- Job: the pressure tube of a pneumatic cylinder with a 40 mm bore. A piston slides in it at up to 1 m/s, and it ties the two end caps together.
- Length between the caps' faces: 183 mm. Other strokes will need other lengths.
- Each cap enters the bore with a 39.95 mm spigot, 11.5 mm long, whose O-ring stands 40.8 mm across in its groove before it is squeezed.
- The piston's seals have lips 41 mm across when free and are pushed in from an end.
- Each cap is held by four M6 screws on a 40 mm square about the bore's axis. They reach 18 mm past the cap's face and pull with 5.8 kN each.
- Pressure: 12 bar at most from the supply. Air trapped by the cushions at the ends of the stroke can briefly reach 16 bar, the seals' limit.
- Switches outside must sense a magnet in the piston.
- Room: within 60 x 60 mm.
- Greased bore, unlubricated air, occasional splashes outside.
- 10,000 a year.

Because the length varies with the stroke and nothing else does, I put everything into one constant section and extrude it in aluminium 6063-T6. Aluminium also lets the magnet's field through.

The tube is 45 mm outside. Its 2.5 mm wall carries 1.6 x 20 / 2.5 = 12.8 MPa at the cushions' 16 bar. Four lobes, 11 mm wide, surround the screws and leave 2.5 mm of metal at each side of the M6 threads. Their 5 mm core holes come with the extrusion, so the threads need no drilling. The thread is 21 mm deep, which leaves 3 mm beyond the screw's end.

The bore is bored, honed and anodised as a running face for the seals. At both ends it opens at 20° over 1.5 mm to 41.1 mm. That is just wider than the free lips and O-rings, so they close gradually instead of catching on an edge.

CAD program (build123d, mm):

```python
"""Barrel."""

import math
from build123d import *

BORE = 40
STROKE = 125
BODY = 105 + STROKE  # ISO 6431, over both mounting faces
SCREW_SQUARE = 40
BREAK = 0.3
LEAD_ANGLE = 20  # lead-in for seals
CAP_LENGTH = 23.5
BARREL_LENGTH = BODY - 2 * CAP_LENGTH
TUBE_D = 45
LOBE_D, LOBE_FILLET = 11, 1
BORE_LEAD = 1.5
LOBE_THREAD_DEPTH = 21
SCREW_THREAD = 6
SCREW_CORE = 5
CORNERS = [(i * SCREW_SQUARE / 2, j * SCREW_SQUARE / 2) for i, j in ((1, 1), (-1, 1), (-1, -1), (1, -1))]


def rise(length, angle):
    return length * math.tan(math.radians(angle))


def section(outline):
    """The half section of a round piece, to be revolved about Z. A third number rounds that corner."""
    with BuildSketch(Plane.XZ) as half:
        Polygon(*[corner[:2] for corner in outline], align=None)
        for r, z, radius in [corner for corner in outline if len(corner) == 3]:
            fillet(half.vertices().sort_by_distance((r, z, 0))[0], radius)
    return half.sketch


def barrel_profile(bore):
    """The extruded section: a tube with four lobes, each with the core hole of an M6 thread."""
    reach = SCREW_SQUARE / math.sqrt(2)
    with BuildSketch() as profile:
        Circle(TUBE_D / 2)
        for angle in (45, 135):
            SlotCenterToCenter(2 * reach, LOBE_D, rotation=angle)
        fillet([v for v in profile.vertices() if abs(math.hypot(v.X, v.Y) - TUBE_D / 2) < 0.01 and min(abs(v.X), abs(v.Y)) > 1], LOBE_FILLET)
        Circle(bore / 2, mode=Mode.SUBTRACT)
        with Locations(*CORNERS):
            Circle(SCREW_CORE / 2, mode=Mode.SUBTRACT)
    return profile.sketch


with BuildPart() as barrel:
    extrude(barrel_profile(BORE), amount=BARREL_LENGTH / 2, both=True)
    for end in (-1, 1):
        face, mouth = end * BARREL_LENGTH / 2, BORE / 2 + rise(BORE_LEAD, LEAD_ANGLE)
        revolve(section([(0, face), (mouth, face), (BORE / 2, face - end * BORE_LEAD), (0, face - end * BORE_LEAD)]), Axis.Z, mode=Mode.SUBTRACT)
        with Locations(Plane((0, 0, face), z_dir=(0, 0, end))), Locations(*CORNERS):
            CounterSinkHole(SCREW_THREAD / 2, SCREW_THREAD / 2 + BREAK, LOBE_THREAD_DEPTH, 90)

result = barrel.part
```
